A drone's cross arm lies against the end of its fuselage. A hinged claw on each side pulls it home. This piece is the fixed half of that lock.

Measure inward from the arm's axis, up and down from its height, and outward from the flank.
- The arm's sleeve is 85 mm in diameter. It must leave straight outward, away from the fuselage.
- Flank: four M5 threads, 71 and 97 mm inward, 17 mm up and down.
- End saddle: two M5 threads, 37 mm inward, 33 mm up and down. The screws are 45 mm long, run toward the flank and enter 8 mm.
- Claw: two pairs of 3 mm links, 54 mm up and down. They grip a 20 mm width whose middle is 27 mm off the flank, with M5 bolts 22 and 36 mm inward. Nuts are 6.2 mm high.
- Claw pull 700 N, arm lift 625 N.
- Outdoors. 1,200 a year.

The lock's stiffness depends on links, sleeve and fuselage meeting in one solid piece, so I mill it from a 7075 block.

Its bore is 85.1 mm, close round the sleeve, and takes the arm's lift. It stops 13 mm short of the axis. The mouth is therefore narrower than a half circle, and the arm comes straight out.

Two lugs, 20 mm wide, reach 62 mm up and down to carry the links. Behind them I leave 17 mm to the flank, since the inner link and its nut need 9 mm. Each lug takes half of the claw's 700 N through its two bolts.

The flank screws hold a 6 mm floor at the bottom of a pocket. The saddle screws go through the full 37 mm of depth, so they hold the piece from its outer face. A 4 mm relief is sunk in the side toward the flank. Everything is cut from the outside and the flank's side, then tumbled and anodised.

The part in CadQuery (millimetres):

```python
"""Jaw. Bolted to the flank and the saddle; its two lugs carry the links.
X runs outward from the fuselage's middle, so the flank lies at X = 100. Y and Z start at the arm's axis: inward is -Y, up is Z."""

import cadquery as cq

HALF_W = 100
SLEEVE_D = 85
CLAW_X = 127
CLAW_W = 20
JAW_BACK, JAW_FOOT = -108, 6
LINK_Z, LINK_HOLES = 54, (-36, -22, -2)  # two bolts in the jaw, then the hinge or catch
CLEAR = {2.5: 2.9, 3: 3.4, 4: 4.5, 5: 5.5, 6: 6.6, 8: 9}
BOTH = (-1, 1)


def panel(x0, x1, y0, y1, z0, z1):
    """A block between two places on each axis."""
    return cq.Workplane("XY").box(x1 - x0, y1 - y0, z1 - z0, centered=False).translate((x0, y0, z0))


def drill(spots, d, start, end):
    """Round tools along X at places (y, z)."""
    return cq.Workplane("YZ", origin=(start, 0, 0)).pushPoints(spots).circle(d / 2).extrude(end - start)


JAW_SEATS = [(y, s * 17) for y in (-97, -71) for s in BOTH]  # from the arm's axis
TIE_SEATS = [(-37, s * 33) for s in BOTH]
LINK_SEATS = [(y, s * LINK_Z) for s in BOTH for y in LINK_HOLES[:2]]

half = [(JAW_BACK, 28, 5), (-62, 34, 8), (-44, LINK_Z + 8, 5), (-13, LINK_Z + 8, 3)]  # (y, z, radius)
inner, outer = CLAW_X - CLAW_W / 2, CLAW_X + CLAW_W / 2

jaw = (
    cq.Workplane("YZ", origin=(HALF_W, 0, 0))
    .polyline([(y, -z) for y, z, r in half] + [(y, z) for y, z, r in half[::-1]])
    .close()
    .extrude(outer - HALF_W)
)
for y, z, r in half:
    for s in BOTH:
        corner = cq.selectors.NearestToPointSelector(((HALF_W + outer) / 2, y, s * z))
        jaw = jaw.edges("|X").edges(corner).fillet(r)

jaw = jaw.cut(drill([(0, 0)], SLEEVE_D + 0.1, HALF_W, outer))
for s in BOTH:
    jaw = jaw.cut(panel(HALF_W, inner, -70, 0, *sorted((s * 41, s * 70))))
jaw = (
    jaw.cut(panel(inner, outer, JAW_BACK, -62, -40, 40))
    .cut(panel(HALF_W, HALF_W + 4, -60, 0, -26, 26).edges("|X").fillet(7))
    .cut(panel(HALF_W, inner, -29, 0, -41, 41))
    .cut(panel(HALF_W + JAW_FOOT, outer, JAW_BACK + 4, -48, -24, 24).edges("|X").fillet(7))
    .cut(drill(JAW_SEATS, CLEAR[5], HALF_W, HALF_W + JAW_FOOT))
    .cut(drill(TIE_SEATS, CLEAR[5], HALF_W, outer))
    .cut(drill(LINK_SEATS, 5.1, inner, outer))
)

result = jaw
```
